- A toy quadcopter stands on two of these, one on each side. The same piece must serve left and right: 100,000 a year.
- Datum: the flat belly, and the aircraft's centre line.
- Each leg plugs into a socket in the belly, centred 19.5 mm from the centre line. The socket is 8 mm deep and open at its upper end, where it is 3.7 mm wide and 5.6 mm fore and aft. Its draft makes it 0.18 mm larger both ways at the belly.
- A keyway in the socket's inboard side, 1.8 mm wide and 2.3 mm high, goes 1 mm deep.
- The battery hatch's edge is 14.3 mm from the centre line and must stay free.
- A camera hangs 7.5 mm below the belly and needs 20 mm to the ground.
- Ground contact: at least 45 mm fore and aft, and at least 38 mm from the centre line.
- Load: 6 N upward in a hard landing.
- Customers pull the legs off and refit them by hand.

Polypropylene suits a leg that must flex in landings and snap in and out. It is injection moulded, parted along the middle of peg, strut and runner.

One curved strut, 6.5 x 3.6 mm, runs out to a runner 42.8 mm from the centre line. With 6 N at a 23.3 mm lever, the stress is 6 x 23.3 / 10.8 = 13 MPa, under half of what polypropylene yields at.

The runner is 78 mm long and 5 mm wide. Its ends rise 1 mm so that they don't catch on carpet, and about 53 mm between them lies flat. It touches down 31 mm below the belly, which leaves the camera 23.5 mm.

The peg is forked into two prongs, each 1.8 mm wide. Their barbs spring out 0.45 mm past the socket's upper end and let go at a firm pull. A shoulder, 5.7 x 7.6 mm, beds on the belly and takes the landing load off the barbs.

A key on the inboard side stops the leg from going in backwards.

The model, in CadQuery:

```python
"""Leg. x = 0 is the aircraft's centre line; z = 0 is the seam of its shells, 13.5 mm above the belly and 44.5 mm above the ground."""

import math
import cadquery as cq

DRAFT = 1
SLIP = 0.2
SEAM_HEIGHT = 44.5
WALL = 1.0
BELLY = -13.5
LEG_PATH = [(19.5, -14.6), (23.2, -16), (27.5, -19.3), (31.5, -23.3), (35, -27.6), (38.2, -32.3), (40.8, -37.4), (42.6, -42.8)]
LEG_SECTION, LEG_PEG, LEG_PEG_H = (6.5, 3.6), (3.7, 5.6), 10
LEG_SOCKET_TOP = BELLY + 8
LEG_PRONG, LEG_FORK, LEG_BARB, LEG_KEY = 1.8, BELLY + 2.5, 0.45, (0.9, 1.6, 2.2)
RUNNER_X, RUNNER_L, RUNNER_W, RUNNER_H, RUNNER_KICK = 42.8, 78, 5, 3.2, 1


def slab(width, length, start, end):
    return cq.Workplane("XY", origin=(0, 0, (start + end) / 2)).box(width, length, abs(end - start))


def mirrored(half):
    return [*half, *((-x, y) for x, y in reversed(half) if x)]


def leg_key(x, play=0):
    """The key on the inner side of the peg at x, so that a leg goes in one way round only."""
    reach, width, high = LEG_KEY
    block = slab(2 * (reach + play), width + 2 * play, BELLY - play, BELLY + high + play)
    return block.translate((x - math.copysign(LEG_PEG[0] / 2, x), 0, 0))


top, low = LEG_PATH[0], -SEAM_HEIGHT + RUNNER_H / 2
path = cq.Edge.makeSpline([cq.Vector(x, 0, z) for x, z in LEG_PATH])
sections = []
for t in (0.03 + 0.96 * k / 9 for k in range(10)):
    plane = cq.Plane(origin=path.positionAt(t), xDir=(0, 1, 0), normal=path.tangentAt(t))
    sections.append(cq.Workplane(plane).slot2D(*LEG_SECTION).val())
leg = cq.Workplane(obj=cq.Solid.makeLoft(sections)).cut(slab(60, 20, BELLY - 0.1, 0))

end = RUNNER_L / 2 - RUNNER_H / 2
runner_line = cq.Wire.makePolygon(
    [
        cq.Vector(RUNNER_X, y, z)
        for y, z in [(-end, low + RUNNER_KICK), (-end + 9, low), (end - 9, low), (end, low + RUNNER_KICK)]
    ]
).fillet(30)
runner = (
    cq.Workplane("YZ", origin=(RUNNER_X, 0, 0))
    .newObject(runner_line.offset2D(RUNNER_H / 2, "arc"))
    .toPending()
    .extrude(RUNNER_W / 2, both=True, taper=DRAFT)
)

# Shoulder and forked peg, whose barbs snap over the socket's end and let go at a firm pull
wide, side, tip = LEG_PEG[0] - SLIP / 2, (LEG_PEG[1] - SLIP / 2) / 2, BELLY + LEG_PEG_H
crest = LEG_PEG[1] / 2 + LEG_BARB
shoulder = slab(LEG_PEG[0] + 2 * WALL, LEG_PEG[1] + 2 * WALL, BELLY - 2.8, BELLY).translate((top[0], 0, 0))
fork = (
    cq.Workplane("YZ", origin=(top[0], 0, tip))
    .slot2D(2 * (tip - LEG_FORK), 2 * (side - LEG_PRONG), 90)
    .extrude(wide, both=True)
)
peg = (
    cq.Workplane("YZ", origin=(top[0], 0, 0))
    .polyline(mirrored([(side + 0.1, BELLY), (side, LEG_SOCKET_TOP), (crest, LEG_SOCKET_TOP + 0.45), (crest, LEG_SOCKET_TOP + 0.65), (side - 0.2, tip)]))
    .close()
    .extrude(wide / 2, both=True)
    .cut(fork)
)

result = leg.union(runner).union(shoulder).union(peg).union(leg_key(top[0]))
```
